Please design the cover that closes the encoder well at the back of a servo motor. Datum: joint face and shaft axis, seen from behind, connector up.

The well: 116 mm bore, 7 mm deep, 1 mm lead-in. Four M4 threads, 10 mm deep, at 71 mm radius, 45 degrees from vertical. The housing's end is 165 mm round, with a block 43 mm wide up to 101 mm and, 46 mm left, a rib 16.4 mm wide up to 89 mm. The encoder, 46 mm across, ends 3 mm inside the joint.

A round signal receptacle faces back, 38 mm above the axis: 32.5 mm square flange, M3 screws 24.6 mm apart, 19 mm body, 1 mm gasket.

Keep the joint tight to IP65, from -20 to 50 C, and shed heat into still air. The motor's length leaves the cover 20.7 mm behind the joint. 4000 a year.

The outline, bosses and fins suit a die casting in A380, which also conducts heat. Only the spigot, the joint face and the screw holes are machined.

The plate is 3.2 mm thick and follows the housing's end, block and rib included. A 115.92 mm spigot reaches 6 mm into the well. Its groove leaves 1.15 mm for an O-ring of 1.5 mm cord, a squeeze of 23 %, and it lies beyond the bore's lead-in.

The receptacle's screws need more thread than 3.2 mm gives, so four bosses stand on the inside. Their holes are blind, so no water follows the threads.

Thirteen fins, 3 mm thick at the root and 7.2 mm apart, stand 17.5 mm off the plate below the receptacle. The one level with the lower screws stops short of their heads. The fins lie level, so rising air crosses them; what they gain is to be tested.

CAD program (build123d, mm):

```python
"""Rear cover."""

import functools
import math
from build123d import *

STOCK = 0.5  # machining stock on die castings
PILOT_PLAY = 0.08  # diametral play of a housing's spigot, taken off the spigot
LEAD = 0.5  # lead-in chamfer
GROOVE_W = 2.2
GROOVE_DEPTH = 1.15
PITCH = {3: 0.5, 4: 0.7, 8: 1.25, 12: 1.75}
CLEAR = {3: 3.4, 4: 4.5, 8: 9}
TAPS = {"earth": 8.5, "cover": 10, "wing": 7, "power socket": 7.5, "encoder socket": 5.5, "post": 7.5, "module": 8.5, "resistor": 7, "strip": 7}  # depths of thread
BASE = (Align.CENTER, Align.CENTER, Align.MIN)
TOP = (Align.CENTER, Align.CENTER, Align.MAX)
FLANGE = 180
TIE_AT = (46, 81)
HOUSING_END = 92
RIB_W = 18
REAR_D, REAR_L = (173, 165), 76
BLOCK_W = 45
BLOCK_TOP = 101
WELL_D = 116
COVER_T, COVER_SPIGOT_L, COVER_GROOVE_Z, COVER_SCREW_R = 3.2, 6, -4, 71
MOTOR_L = 188.7
FIN_D, FIN_T, FIN_PITCH, FIN_TOP, FINS = 163, 3, 7.2, 14.4, 13
SIGNAL_SOCKET = dict(flange=32.5, holes=24.6, thick=2.5, barrel=22.2, high=14, back=19, deep=8)  # MIL-DTL-5015 shell 16S
SIGNAL_SOCKET_Y = 38


def polar(radius, degrees):
    return radius * math.cos(math.radians(degrees)), radius * math.sin(math.radians(degrees))


def quartered(x, y):
    return [(x, y), (-y, x), (-x, -y), (y, -x)]


def slope(length, degrees):
    return length * math.tan(math.radians(degrees))


def half_section(*points):
    """A face in the XZ plane, from (radius, z) points."""
    return Face(Wire.make_polygon([(r, 0, z) for r, z in points]))


def tap_drill(d):
    return {3: 2.5, 4: 3.3, 8: 6.8, 12: 10.2}[d]


def drill_depth(d, depth):
    return depth + 3 * PITCH[d]


def tapped(d, depth):
    """A blind tapped hole from z = 0 down: thread, three pitches of drilled hole, drill point."""
    core, end = tap_drill(d) / 2, drill_depth(d, depth)
    return Solid.revolve(half_section((0, 1), (d / 2, 1), (d / 2, -depth), (core, -depth), (core, -end), (0, -end - slope(core, 20))), 360, Axis.Z)


def gland(d, z):
    """The section of an O-ring groove in a spigot of diameter d."""
    return half_section((d / 2 - GROOVE_DEPTH, z), (d / 2 + 1, z), (d / 2 + 1, z + GROOVE_W), (d / 2 - GROOVE_DEPTH, z + GROOVE_W))


COVER_SCREWS = [polar(COVER_SCREW_R, 45 + 90 * k) for k in range(4)]
SIGNAL_SCREWS = [(x, SIGNAL_SOCKET_Y + y) for x, y in quartered(SIGNAL_SOCKET["holes"] / 2, SIGNAL_SOCKET["holes"] / 2)]


@functools.cache
def rear_cover_casting():
    spigot, tip, screw = WELL_D / 2, MOTOR_L - HOUSING_END - REAR_L, COVER_SCREWS[0][0]
    with BuildPart() as fins:
        with BuildSketch(Plane.XY.offset(COVER_T)):
            for y in (FIN_TOP - k * FIN_PITCH for k in range(FINS)):  # the one in line with the lower screws stops short of them
                half = screw - 6 if abs(y + screw) < FIN_PITCH / 2 else math.sqrt((FIN_D / 2) ** 2 - (abs(y) + FIN_T / 2) ** 2)
                with Locations((0, y)):
                    Rectangle(2 * half, FIN_T)
        extrude(amount=tip - COVER_T, taper=1.5)
    with BuildPart() as casting:
        with BuildSketch(Plane.XY.offset(-STOCK)):
            Circle(REAR_D[1] / 2)
            Rectangle(BLOCK_W - 1.8, BLOCK_TOP, align=(Align.CENTER, Align.MIN))
            with Locations((-TIE_AT[0], 0)):
                Rectangle(RIB_W - 1.6, FLANGE / 2 - 0.8, align=(Align.CENTER, Align.MIN))
        extrude(amount=COVER_T + STOCK, taper=3)
        add(fins.part)
        revolve(half_section((spigot + 0.7, -STOCK), (spigot + 0.4, -COVER_SPIGOT_L), (spigot - 3.8, -COVER_SPIGOT_L), (spigot - 4.2, -STOCK)), Axis.Z)  # spigot
        with Locations(*[(x, y, -STOCK) for x, y in SIGNAL_SCREWS]):  # bosses for the socket's screws
            Cone(3, 3.4, COVER_SPIGOT_L - STOCK, align=TOP)
        with Locations((0, SIGNAL_SOCKET_Y, -STOCK)):
            Cone(SIGNAL_SOCKET["back"] / 2 + 0.7, SIGNAL_SOCKET["back"] / 2 + 0.4, COVER_T + STOCK, align=BASE, mode=Mode.SUBTRACT)
    return casting.part


spigot = (WELL_D - PILOT_PLAY) / 2
with BuildPart() as cover:
    add(rear_cover_casting())
    revolve(half_section((spigot - LEAD, -COVER_SPIGOT_L), (spigot, LEAD - COVER_SPIGOT_L), (spigot, 0), (FLANGE, 0), (FLANGE, -COVER_SPIGOT_L)), Axis.Z, mode=Mode.SUBTRACT)
    revolve(gland(WELL_D, COVER_GROOVE_Z), Axis.Z, mode=Mode.SUBTRACT)
    with Locations(*COVER_SCREWS):
        Cylinder(CLEAR[4] / 2, COVER_T, align=BASE, mode=Mode.SUBTRACT)
    with Locations(*[(x, y, COVER_T) for x, y in SIGNAL_SCREWS]):
        add(tapped(3, TAPS["encoder socket"]), mode=Mode.SUBTRACT)

result = cover.part
```
